- Fixed foot of a robot arm. Datum: turning axis at the underside; x forward, z up.
- Stand: four M16 on a 320 mm square; 8 mm pins at (172, 122) and (−172, −122).
- Reducer's fixed face: z = 142, 160 mm across; nine M12 on a 124 mm circle, one at −y, driven from below; 10 mm pin on that circle, 160° from +y toward −x. Its body is 250 mm across. A 56 mm cable tube passes its centre; grease enters it at (0, 70). The tube's flange is held from below by three M5 on a 72 mm circle, one at −y.
- The housing above turns at z = 190. Its stop tongue sweeps radius 153–165 down to z = 148, and must be blocked from 10.8° to 25.2° past −y toward +x, against the 25 kN that it can take before it bends.
- Connector box: face x = −228, M4 at y ±94, z 20 and 82. Cable bundle: 28 mm. Its clamp hangs at z = 86 from two M5 at (−186, ±18). Earth lead: M5 in the face at x = −228, y −69, z 78.
- Switch plate: face y = −184, M6 at x −6 and 38, z 14.
- Loads: 3.5 kN m overturning, 1.9 kN m turning from the drive, 4 kN m in a crash on the stop.
- 400 a year.

The foot has to be stiff, and its weight does no harm, so I cast it in iron in sand, upright on one core.

A square flange, 25 mm thick, takes the stand's bolts. Across the diagonal, 3.5 kN m puts under 8 kN on one M16. A crash on the stop turns the foot with 25 kN × 0.159 m = 4 kN m; with 60 kN in each M16, friction holds 4 × 60 × 0.15 × 0.226 = 8.1 kN m. From the flange a cone rises to a neck 300 mm across, whose wall is about 9 mm thick below the deck. The neck stops at z = 186, 4 mm below the turning housing.

The reducer sinks into a well in the neck, onto a 20 mm deck whose 4 mm recess centres it. With 40 kN in each M12, friction holds 9 × 40 × 0.15 × 62 = 3,350 N m against the drive's 1,900.

A buttress about 40 mm wide rises from the flange to z = 166 and meets the stop tongue from either side. A tunnel, 154 by 72 mm inside, brings the cables in from the back, under the deck and up through the middle. A cast rib under the deck carries the drilled grease way, so no pipe is needed.

The model, in CadQuery:

```python
"""Base."""

import math
import cadquery as cq

TURN_STOPS = (-167, 167)
DRAFT = math.tan(math.radians(1.5))
STOCK = 3  # on cast faces that are machined
PITCH = {3: 0.5, 4: 0.7, 5: 0.8, 6: 1, 8: 1.25, 10: 1.5, 12: 1.75, 16: 2}
TAP_DRILL = {3: 2.5, 4: 3.3, 5: 4.2, 6: 5, 8: 6.8, 10: 8.5, 12: 10.2, 16: 14}
CLEARANCE = {3: 3.4, 4: 4.5, 5: 5.5, 6: 6.6, 8: 9, 10: 11, 12: 13.5, 16: 18}
POINT = 0.3  # a drill's point, in diameters
LEAD_IN = 0.5
PLAY = 0.02  # on the radius of a pilot
TIGHT = 0.02  # a pressed dowel's hole is reamed so much under
SLIP = 0.03  # and the hole that slides over it so much over
NOTCH_WIDE, NOTCH_DEEP = 3, 2.5  # a key drops into a notch on each link when their joint is at zero
FLANGE, FLANGE_THICK, BOLT_SQUARE = 372, 25, 320
CONE_R, CONE_TOP, NECK_R, BASE_TOP = 180, 95, 150, 186
TUNNEL_END, TUNNEL_WIDE, TUNNEL_TOP = -228, 200, 102
BASE_WALL, GREASE_Z = 9, 133
BOX_HALF = 84
BOX_FLOOR = 8
BOX_RIM = 94
SWITCH_X = 16
SWITCH_SEAT = -184
TURRET_SEAT = 190

# the reducer of axis 1
FLANGE_R = 125
OUTPUT_R, OUTPUT = 80, 48  # how far the carrier's face stands out
DECK = 20  # the wall that the carrier is screwed to
TUBE_R = 28
GREASE_AT = OUTPUT_R - 10  # where the grease way goes through the carrier
TUBE_PLAY = 0.1
PORT_SEAT = (10, 1.15)

# the dog of axis 1, whose tongue passes outside the base's neck
DOG_THICK = 12
STOP_PAD, STOP_PAD_LENGTH = DOG_THICK / 2, 18
DOG_TIP, DOG_TONGUE = 20, 60
DOG_FLOOR_R, DOG_MOUTH, DOG_ANGLE = NECK_R + 3, 18, 108

DECK_TOP = TURRET_SEAT - OUTPUT + 4
DECK_FACE = TURRET_SEAT - OUTPUT
DECK_UNDER = TURRET_SEAT - OUTPUT - DECK
TUNNEL_Z, TUNNEL_FLOOR, HARNESS_CLAMP_X = 50, 14, -186
TUNNEL_ROOF = 2 * TUNNEL_Z - TUNNEL_FLOOR
BOX_MIDDLE = (BOX_FLOOR + BOX_RIM) / 2
EARTH_AT = (-69, 78)  # on the tunnel's face, inside the connector box


def polar(r, angle):
    return (r * math.cos(math.radians(angle)), r * math.sin(math.radians(angle)))


def ring(r, count, start=0):
    return [polar(r, start + 360 * k / count) for k in range(count)]


def corners(x0, x1, y0, y1, r):
    """The centres of the corner circles of a rounded rectangle."""
    return [(x1 - r, y0 + r), (x1 - r, y1 - r), (x0 + r, y1 - r), (x0 + r, y0 + r)]


def drafted(centres, *levels):
    """The solid through the outlines round corner circles, at several (height, radius)."""
    wires = [
        cq.Wire.makePolygon([(x, y, z) for x, y in centres], close=True).offset2D(r)[0]
        for z, r in levels
    ]
    return cq.Workplane(obj=cq.Solid.makeLoft(wires, True))


def turned(profile):
    """The solid of revolution of (r, z) points."""
    return cq.Workplane("XZ").polyline(profile).close().revolve(360, (0, 0, 0), (0, 1, 0))


def blend(body, shape, r):
    """Adds a shape to a body, with a fillet where the two meet."""

    def shared(edge):
        middle = cq.Vertex.makeVertex(*edge.positionAt(0.5).toTuple())
        return max(body.val().distance(middle), shape.val().distance(middle)) < 0.01

    return body.union(shape).edges().filter(shared).fillet(r)


def blind(plane, at, d, depth, drill=None, beyond=0, sunk=None):
    """Blind holes; the drill goes beyond their depth, and sunk is a counterbore's diameter and depth."""
    drill = drill or d
    if sunk:
        top = [(0, 4), (sunk[0] / 2, 4), (sunk[0] / 2, -sunk[1]), (d / 2, -sunk[1])]
    else:
        top = [(0, 0.2), (d / 2, 0.2)]
    below = [(drill / 2, -depth), (drill / 2, -depth - beyond)] if beyond else []
    hole = turned([*top, (d / 2, -depth), *below, (0, -depth - beyond - POINT * drill)]).val()
    return cq.Workplane(plane).pushPoints(at).eachpoint(lambda loc: hole.moved(loc), True)


def tapped(plane, at, d, depth):
    return blind(plane, at, d, depth, TAP_DRILL[d], 3 * PITCH[d])


def base_lug():
    """A buttress behind the zone switch, which the dog of axis 1 meets from either side"""
    edge, nose, r = 3, DOG_TIP / 2, DOG_FLOOR_R + DOG_THICK / 2
    pad = math.degrees(math.atan(nose / r) + math.asin(STOP_PAD / math.hypot(r, nose)))
    first = DOG_ANGLE + max(TURN_STOPS) + pad
    last = DOG_ANGLE + min(TURN_STOPS) - pad + 360
    inner, outer = NECK_R - 4, DOG_FLOOR_R + DOG_THICK + 1
    plan = [
        polar(r, angle + way * math.degrees(edge / r))
        for r, angle, way in ((inner, first, 1), (outer, first, 1), (outer, last, -1), (inner, last, -1))
    ]
    tip = TURRET_SEAT + DOG_MOUTH - DOG_TONGUE
    return drafted(
        plan,
        (FLANGE_THICK, edge + (tip - FLANGE_THICK) * DRAFT),
        (tip + STOP_PAD_LENGTH, edge - STOP_PAD_LENGTH * DRAFT),
    )


def cast_well():
    """The well round the reducer as it is cast, with stock on its wall."""
    r, floor = FLANGE_R + 16 - STOCK, DECK_FACE + 4
    well = turned([(0, TURRET_SEAT), (r, TURRET_SEAT), (r - (TURRET_SEAT - floor) * DRAFT, floor), (0, floor)])
    return well.faces("<Z").edges().fillet(3)


def base_skin():
    half = FLANGE / 2
    skin = drafted(corners(-half, half, -half, half, 22), (-STOCK, 22.5), (FLANGE_THICK, 21.7))
    skin = skin.faces(">Z").edges().fillet(3)
    skin = skin.union(turned([
        (0, 10), (CONE_R + 2, 10), (CONE_R - 1, FLANGE_THICK + 3), (NECK_R + 0.5, CONE_TOP),
        (NECK_R - 1.5, BASE_TOP + STOCK), (0, BASE_TOP + STOCK),
    ]))
    tunnel = drafted(
        corners(TUNNEL_END - STOCK - 2, -60, -TUNNEL_WIDE / 2 - 3, TUNNEL_WIDE / 2 + 3, 7),
        (-STOCK, 7),
        (TUNNEL_TOP, 4.5),
    )
    skin = blend(skin, tunnel.faces(">Z").edges().fillet(3), 3)
    skin = blend(skin, base_lug(), 2)
    return skin.cut(cast_well())


def base_room():
    """The core: the room under the deck, the tunnel to the connector box, and the way for the guard tube."""
    room = turned([
        (0, -STOCK - 6), (CONE_R - 22, -STOCK - 6), (CONE_R - 23, FLANGE_THICK + 14),
        (NECK_R + 1 - BASE_WALL, CONE_TOP - 2), (NECK_R - BASE_WALL, DECK_TOP - 22),
        (NECK_R - BASE_WALL - 8, DECK_TOP - 14), (OUTPUT_R + 8, DECK_TOP - 14),
        (OUTPUT_R, DECK_UNDER - STOCK), (TUBE_R - STOCK, DECK_UNDER - STOCK),
        (TUBE_R - STOCK - 1, DECK_TOP + 4), (0, DECK_TOP + 4),
    ])
    start, end = TUNNEL_END - 12, -100
    mouth = (
        cq.Workplane(origin=((start + end) / 2, 0, TUNNEL_Z))
        .box(end - start, 2 * BOX_HALF - 14, 2 * (TUNNEL_Z - TUNNEL_FLOOR))
        .edges("|X").fillet(12)
    )
    earth_boss = cq.Workplane("YZ", origin=(start, *EARTH_AT)).circle(10.5).extrude(30)
    # a rib round the grease way
    rib = (
        cq.Workplane(origin=(0, (GREASE_AT + NECK_R + 5) / 2, (DECK_UNDER + 1 + DECK_TOP) / 2))
        .box(24, NECK_R + 5 - GREASE_AT, DECK_TOP - DECK_UNDER - 1)
        .edges("|Z").fillet(3)
    )
    return room.union(mouth).cut(earth_boss).cut(rib)


base = base_skin().cut(base_room())

# sole, brim and tunnel face
base = base.intersect(
    cq.Workplane(origin=(TUNNEL_END, 0, 0)).box(450, 450, BASE_TOP, centered=(False, True, False))
)

# the recess for the carrier, the guard tube's bore and the back of the deck
carrier_r, tube_r = OUTPUT_R + PLAY, TUBE_R + TUBE_PLAY
base = base.cut(turned([
    (0, DECK_TOP + STOCK + 2),
    (carrier_r + LEAD_IN, DECK_TOP + STOCK + 2),
    (carrier_r + LEAD_IN, DECK_TOP),
    (carrier_r, DECK_TOP - LEAD_IN),
    (carrier_r, DECK_FACE),
    (tube_r + LEAD_IN, DECK_FACE),
    (tube_r, DECK_FACE - LEAD_IN),
    (tube_r, DECK_UNDER + LEAD_IN),
    (tube_r + LEAD_IN, DECK_UNDER),
    (OUTPUT_R + 2, DECK_UNDER),
    (OUTPUT_R + 2, DECK_UNDER - STOCK - 1),
    (0, DECK_UNDER - STOCK - 1),
]))

# on the turning axis, at the carrier's face; its x is the base's y
carrier_plane = cq.Plane((0, 0, DECK_FACE), (0, 1, 0), (0, 0, 1))
deck_back = cq.Plane((0, 0, DECK_UNDER), (0, 1, 0), (0, 0, -1))
base = (
    base.copyWorkplane(cq.Workplane(carrier_plane))
    .pushPoints(ring(62, 9, 20))
    .hole(CLEARANCE[12])
)
base = base.cut(tapped(deck_back, ring(36, 3, 60), 5, 10))
base = base.cut(blind(carrier_plane, [polar(62, 160)], 10 - TIGHT, 10, 9.8, 1))

# foot holes and dowels
base = (
    base.copyWorkplane(cq.Workplane(origin=(0, 0, FLANGE_THICK)))
    .rarray(BOLT_SQUARE, BOLT_SQUARE, 2, 2)
    .cboreHole(CLEARANCE[16], 34, 2)
)
dowel_x, dowel_y = FLANGE / 2 - 14, BOLT_SQUARE / 2 - 38
base = (
    base.copyWorkplane(cq.Workplane(origin=(0, 0, FLANGE_THICK)))
    .pushPoints([(dowel_x, dowel_y), (-dowel_x, -dowel_y)])
    .hole(8 + SLIP)
)

# harness clamp
base = (
    base.copyWorkplane(cq.Workplane(origin=(0, 0, TUNNEL_TOP)))
    .pushPoints([(HARNESS_CLAMP_X, y) for y in (-18, 18)])
    .cboreHole(CLEARANCE[5], 9.5, 7, TUNNEL_TOP - TUNNEL_ROOF + 1)
)

# threads for the connector box and the earth
tunnel_face = cq.Plane((TUNNEL_END, 0, 0), (0, -1, 0), (-1, 0, 0))
box_screws = [(y, BOX_MIDDLE + z) for y in (-BOX_HALF - 10, BOX_HALF + 10) for z in (-31, 31)]
base = base.cut(tapped(tunnel_face, box_screws, 4, 11))
base = base.cut(tapped(tunnel_face, [(-EARTH_AT[0], EARTH_AT[1])], 5, 10))

# seat of the zone switch
base = base.cut(
    cq.Workplane(origin=(SWITCH_X, SWITCH_SEAT - 6, FLANGE_THICK / 2)).box(90, 12, FLANGE_THICK + 40)
)
switch_face = cq.Plane((0, SWITCH_SEAT, 0), (1, 0, 0), (0, -1, 0))
base = base.cut(tapped(switch_face, [(SWITCH_X + x, 14) for x in (-22, 22)], 6, 12))

# zero notch
notch_from, notch_to = FLANGE_R + 10, FLANGE_R + 27
base = base.cut(
    cq.Workplane(origin=((notch_from + notch_to) / 2, 0, BASE_TOP - NOTCH_DEEP))
    .slot2D(notch_to - notch_from + NOTCH_WIDE, NOTCH_WIDE)
    .extrude(NOTCH_DEEP + STOCK)
)

# grease inlet with a fine thread, the way in and the riser to the carrier
grease_plane = cq.Plane((0, NECK_R, GREASE_Z), (1, 0, 0), (0, 1, 0))
base = base.cut(blind(grease_plane, [(0, 0)], 10, 10, 9, 3, (18, 1.5)))
base = base.cut(blind(grease_plane, [(0, 0)], 9, NECK_R - GREASE_AT + 3))
base = base.cut(blind(carrier_plane, [(GREASE_AT, 0)], 5, DECK_FACE - GREASE_Z, sunk=PORT_SEAT))

result = base
```
